Where the power lead enters a servo motor, a cover must close the opening against water jets and hold the lead against a 100 N pull. It stands on a flat of the aluminium body; measure from that flat and from the point midway between its two M2.5 threads, which lie 8 mm either side across the motor. The threads go right through the body's wall, so their screws have an O-ring in the head. The lead, 6.4 mm thick, leaves forward with its axis 6.3 mm up. It carries a rubber bush 11.4 mm wide, 11.2 high and 4.4 long, whose front face is 8.85 mm ahead of the middle, with a nose 8.5 mm wide that reaches 1.5 mm further forward round the lead, and a flat gasket 19.5 × 20 mm and 1 mm thick. Inside, wire cores loop up to 10.7 mm. There is 20 mm of height. The yearly number is 60,000.

The lead's bush does the sealing and the holding, and the cap's job is to squeeze it. I mould the cap in glass-filled PBT, 21.5 × 22 mm and 12.8 high, with a 1.9 mm roof that clears the cores.

A rim 0.9 mm wide lands on the body and stops the gasket at 0.8 mm, a squeeze of a fifth. A collar inside is 0.3 mm tight on each side of the bush and on top. The front wall has a slot 8.6 mm wide for the lead, so the bush, squeezed to 10.8 mm, keeps a 1.1 mm shoulder on either side to take the pull.

The screw heads sit in notches 8.6 mm up, on bosses that run down to the gasket. Slot, collar and screw holes all open downward, so one core forms them without slides. The sides draft by 2.5° and the back leans 7°.

CAD program (CadQuery, mm):

```python
"""Power cap."""

import math
import cadquery as cq

LEAD_IN = 0.5
DRAFT_PLASTIC = 0.7
CLEAR = {2: 2.4, 2.5: 2.9, 3: 3.4}
CAP_L = 21.5
CAP_W = 22
CAP_H = 12.8
CAP_DRAFT = 2.5
CAP_BACK_DRAFT = 7
CAP_WALL = 1.9
CAP_R = 0.6
CAP_SCREW_Y, CAP_NOTCH_W, CAP_NOTCH_Z, CAP_SLOT_W = 8, 7, 8.6, 8.6
CAP_BOSS_D = 5.4
CAP_RIB = 1.3
BUSH_W = 11.4
BUSH_L = 4.4
BUSH_R = 3
SKIRT, GASKET_T, SQUEEZE, BUSH_SQUEEZE = 0.9, 1, 0.2, 0.3
POWER_H = 6.3


def tan(degrees):
    return math.tan(math.radians(degrees))


CAP_SCREWS = [(0, CAP_SCREW_Y), (0, -CAP_SCREW_Y)]
BUSH_X = -CAP_L / 2 + CAP_WALL
BUSH_END = BUSH_X + BUSH_L
GASKET_SHUT = GASKET_T - SQUEEZE


def rounded_rect(length, width, radius):
    return cq.Sketch().rect(length, width).vertices().fillet(radius)


def arch(x, width, height, radius, depth):
    """An upside-down U round the power lead, across the cap from x."""
    lean = height * tan(DRAFT_PLASTIC)
    outline = (
        cq.Sketch()
        .polygon([
            (-width / 2 - lean, 0),
            (width / 2 + lean, 0),
            (width / 2, height),
            (-width / 2, height),
            (-width / 2 - lean, 0),
        ])
        .vertices(">Y")
        .fillet(radius)
    )
    return cq.Workplane("YZ", origin=(x, 0, 0)).placeSketch(outline).extrude(depth)


def lead_arch(x, width, depth):
    return arch(x, width, POWER_H + width / 2, width / 2 - 0.1, depth)


def cap_body(inset, height, draft, radius):
    """Its back leans more than its other sides."""
    side, back = height * tan(draft), height * tan(CAP_BACK_DRAFT)
    bottom = rounded_rect(CAP_L - 2 * inset, CAP_W - 2 * inset, radius)
    top = rounded_rect(CAP_L - 2 * inset - side - back, CAP_W - 2 * inset - 2 * side, radius)
    return (
        cq.Workplane("XY")
        .placeSketch(bottom, top.moved(cq.Location(cq.Vector((side - back) / 2, 0, height))))
        .loft(ruled=True)
    )


def cap_notches(grow=0):
    """The two screw notches; grown, the walls round them."""
    width = CAP_NOTCH_W + 2 * grow - 0.4
    return (
        cq.Workplane("XY", origin=(0, 0, CAP_NOTCH_Z - grow))
        .pushPoints([(0, CAP_SCREW_Y + 2.5), (0, -CAP_SCREW_Y - 2.5)])
        .slot2D(5 + width, width, 90)
        .extrude(CAP_H, taper=-CAP_DRAFT)
    )


def cap_room():
    ceiling = CAP_H - CAP_WALL
    bosses = (
        cq.Workplane("XY")
        .pushPoints([(0, CAP_SCREW_Y + 1), (0, -CAP_SCREW_Y - 1)])
        .slot2D(2 + CAP_BOSS_D, CAP_BOSS_D, 90)
        .extrude(CAP_NOTCH_Z, taper=-DRAFT_PLASTIC)
    )
    # collar that squeezes the bush, and the front wall's slot for its nose
    collar = (
        cq.Workplane("XY")
        .moveTo(BUSH_X + BUSH_L / 2 - 1, 0)
        .rect(BUSH_L + 2, BUSH_W + 2 * CAP_RIB - 2 * BUSH_SQUEEZE)
        .extrude(CAP_H, taper=-DRAFT_PLASTIC)
    )
    pocket = (
        cq.Workplane("XY")
        .moveTo(BUSH_END, 0)
        .rect(2 * BUSH_L, 2 * BUSH_W)
        .extrude(CAP_H, taper=DRAFT_PLASTIC)
        .intersect(arch(BUSH_X, BUSH_W - 2 * BUSH_SQUEEZE, ceiling, BUSH_R - BUSH_SQUEEZE, BUSH_L + 0.5))
    )
    skirt = (
        cq.Workplane("XY")
        .placeSketch(rounded_rect(CAP_L - 2 * SKIRT, CAP_W - 2 * SKIRT, CAP_R))
        .extrude(GASKET_SHUT)
    )
    screws = (
        cq.Workplane("XY")
        .pushPoints(CAP_SCREWS)
        .circle(CLEAR[2.5] / 2 + CAP_NOTCH_Z * tan(0.6))
        .extrude(CAP_NOTCH_Z, taper=0.6)
    )
    return (
        cap_body(CAP_WALL, ceiling, DRAFT_PLASTIC, CAP_R)
        .cut(cap_notches(CAP_RIB))
        .cut(bosses)
        .cut(collar)
        .union(pocket)
        .union(lead_arch(-CAP_L / 2 - 1, CAP_SLOT_W, CAP_WALL + 2))
        .union(skirt)
        .union(screws)
    )


result = (
    cap_body(0, CAP_H, CAP_DRAFT, CAP_R + 0.3)
    .faces(">Z")
    .edges()
    .fillet(LEAD_IN)
    .cut(cap_notches())
    .cut(cap_room())
)
```
